Inside an electric press cylinder this part joins ball nut to push rod and slides in a 62 mm bore. Heights start at the nut's flange; angles start at the guide key. The nut's body is 36 mm across and 51 long, with M6 screws on a 47 mm circle at 67.5, 112.5, 157.5, 247.5, 292.5 and 337.5 degrees. The nut's 20 mm screw runs on through this part into the rod. The rod, 36 mm with an M35 x 1.5 end whose face reaches from 29.6 to 33 mm across, begins at 62; a 28 mm liner inside it begins at 58. The key is 10 x 55 mm, centred at 41.5, with its underside 26.5 mm from the axis and M4 screws at 24 and 38. A 2.2 mm lead leaves the liner's outside and exits through the key at 56. A 6 x 3 mm magnet sits at 52, 13 mm beside the key. Thrust is 10.78 kN, peak 16.2; torque 9 N m. Quantity: 300 a year.

Nut and rod must share one axis, so the nut's bore, the liner's seat and the rod's thread and pilot follow each other through one turned piece, 84 mm long. Aluminium 7075-T6 keeps the moving mass down. In pressing, the rod's end bears on a shoulder: the lead's window leaves 157 of its 167 mm², and 10,780 N on that is 69 MPa, 103 at the peak.

The body is 61 mm across and never touches the barrel. Two grooves, at 3 and 73 mm, hold 1.5 mm slide bands that stand out to 61.92; placing them near the ends gives the longest guide.

The key sits 4 mm deep in a milled seat, whose flanks take the torque if the screws' grip slips. A 6 x 14 mm window under the seat lets the lead out. The magnet's pocket is narrow and deep, so the magnet stands on edge with its poles along the barrel. The outside, grooves and rod's seat are turned in one chucking.

The model, in FreeCAD:

```python
"""Piston."""

import math
import FreeCAD as App
import Part
from FreeCAD import Vector

PITCH = {3: 0.5, 4: 0.7, 5: 0.8, 6: 1.0, 8: 1.25}
CORE = {3: 2.5, 4: 3.3, 5: 4.2, 6: 5.0, 8: 6.8}
TAP_ROOM = 3  # pitches of drilled hole under a thread
LEAD_IN = 0.5
BARREL_BORE = 62
TSLOT_AT = 13
NUT_D = 36
NUT_PCD = 47
NUT_THREAD = 12
NUT_CLOCK = 22.5
NUT_ANGLES = [NUT_CLOCK + a for a in (45, 90, 135, 225, 270, 315)]
PISTON_D, PISTON_L, PISTON_NUT_DEPTH, PISTON_BORE = 61, 84, 52, 22
LINER_SEAT, ROD_SEAT, ROD_PILOT, PISTON_RELIEF = 58, 62, 8, 3
BAND_AT, BAND_W, BAND_T, BAND_PLAY, BORE_PLAY = (3, 73), 5.6, 1.5, 0.1, 0.08
KEY_W = 10
KEY_L = 55
KEY_AT = 41.5
KEY_FLOOR = 26.5
KEY_SCREWS = (24, 38)
WINDOW_W, WINDOW_L, WINDOW_AT = 6, 14, 58
MAGNET_AT = 52
MAGNET_FLOOR = 21
MAGNET_POCKET_W = 3.2
MAGNET_POCKET_L = 9.4
BAND_GROOVE_D = BARREL_BORE - BORE_PLAY - 2 * BAND_T
ROD_D = 36
LINER_D = 28
ROD_THREAD_D = 35

X, Y, Z = Vector(1, 0, 0), Vector(0, 1, 0), Vector(0, 0, 1)


def polar(radius, angle):
    return Vector(radius * math.cos(math.radians(angle)), radius * math.sin(math.radians(angle)), 0)


def chamfered(profile):
    """Corners (diameter, z) of a turned outline; a third number breaks that corner at 45 degrees."""
    points = []
    for k, (d, z, *size) in enumerate(profile):
        if not size:
            points.append((d, z))
            continue
        for other in (profile[k - 1], profile[(k + 1) % len(profile)]):
            share = size[0] / math.hypot((other[0] - d) / 2, other[1] - z)
            points.append((d + (other[0] - d) * share, z + (other[1] - z) * share))
    return list(dict.fromkeys(points))


def half_section(profile):
    points = [Vector(d / 2, 0, z) for d, z in chamfered(profile)]
    return Part.Face(Part.makePolygon(points + points[:1]))


def holes(points, d, depth, direction=Z):
    """Holes from the points, depth along the direction."""
    return [Part.makeCylinder(d / 2, depth, point, direction) for point in points]


def tapped_holes(points, size, depth):
    return holes(points, size, depth) + holes(points, CORE[size], depth + TAP_ROOM * PITCH[size])


def slot(centre, length, width, along):
    """Round-ended slot, cut outwards along X from its floor at centre."""
    side = X.cross(along) * (width / 2)
    reach = along * ((length - width) / 2)
    tip = along * (length / 2)
    a, b = centre - reach - side, centre + reach - side
    c, d = centre + reach + side, centre - reach + side
    outline = [
        Part.LineSegment(a, b),
        Part.Arc(b, centre + tip, c),
        Part.LineSegment(c, d),
        Part.Arc(d, centre - tip, a),
    ]
    return Part.Face(Part.Wire([edge.toShape() for edge in outline])).extrude(X * PISTON_D)


def piston_profile():
    relief, pilot = ROD_SEAT + PISTON_RELIEF, PISTON_L - ROD_PILOT
    grooves = [point for z in BAND_AT for point in ((PISTON_D, z), (BAND_GROOVE_D, z), (BAND_GROOVE_D, z + BAND_W + BAND_PLAY), (PISTON_D, z + BAND_W + BAND_PLAY))]
    return [(NUT_D, 0, LEAD_IN), (PISTON_D, 0, LEAD_IN), *grooves, (PISTON_D, PISTON_L, LEAD_IN), (ROD_D, PISTON_L, LEAD_IN), (ROD_D, pilot), (ROD_THREAD_D, pilot), (ROD_THREAD_D, relief),
            (ROD_THREAD_D + 0.4, relief), (ROD_THREAD_D + 0.4, ROD_SEAT), (LINER_D + 0.2, ROD_SEAT), (LINER_D + 0.2, LINER_SEAT), (PISTON_BORE, LINER_SEAT), (PISTON_BORE, PISTON_NUT_DEPTH), (NUT_D, PISTON_NUT_DEPTH)]


piston = half_section(piston_profile()).revolve(Vector(0, 0, 0), Z, 360)
cutters = tapped_holes([polar(NUT_PCD / 2, a) for a in NUT_ANGLES], 6, NUT_THREAD)
# Seat of the guide key, and the window by which the load cell's lead leaves
for floor, at, length, width in ((KEY_FLOOR, KEY_AT, KEY_L, KEY_W), (0, WINDOW_AT, WINDOW_L, WINDOW_W)):
    cutters.append(slot(Vector(floor, 0, at), length, width, Z))
cutters += holes([Vector(0, 0, z) for z in KEY_SCREWS], 4, PISTON_D, X)
cutters.append(slot(Vector(MAGNET_FLOOR, TSLOT_AT, MAGNET_AT), MAGNET_POCKET_L, MAGNET_POCKET_W, Y))
for cutter in cutters:
    piston = piston.cut(cutter)

result = piston.removeSplitter()
Part.show(result)
```
